Two 6 mm patch cords, 17 mm apart, leave a splash-proof outlet across the top of this seal, which must close the gap around them and also when no cord is there. It stands in a trough 32 × 5.5 mm, and a soft 3 mm foam pad under the lid comes down until its free face would be 8 mm above the trough's floor. The lid is held by one lock at a corner, so the seal may push back only lightly; 30,000 a year, −20 to 70 °C.

The seal has to close on nothing and also swallow a 6 mm cord, so it must be tall and very soft. I take self-adhesive foam of about 5 kPa at 25% squeeze.

At 10 mm high it overlaps the lid's pad by 2 mm. That is 15% of the 13 mm of foam in the two together, a light contact that remains to be tested for water. With a cord between them, the two foams give up 8 of 13 mm, about 62%, which a firm foam would turn into a lid that won't shut. The block fills the trough at 32 × 5.5 mm, with 0.5 mm corners, and is cut from sheet on a steel-rule die.

The part in CadQuery (millimetres):

```python
"""Cord seal. At its free thickness; the lid's gasket presses on it, and the cords sink in between the two."""

import cadquery as cq

SEAL_W = 32
SEAL_H = 5.5
SEAL_T = 10


def band(width, y0, y1, radius, thickness):
    """A rounded rectangle on the centre line, from y0 up to y1."""
    return (
        cq.Workplane("XY")
        .center(0, (y0 + y1) / 2)
        .rect(width, y1 - y0)
        .extrude(thickness)
        .edges("|Z")
        .fillet(radius)
    )


result = band(SEAL_W, 0, SEAL_H, 0.5, SEAL_T)
```
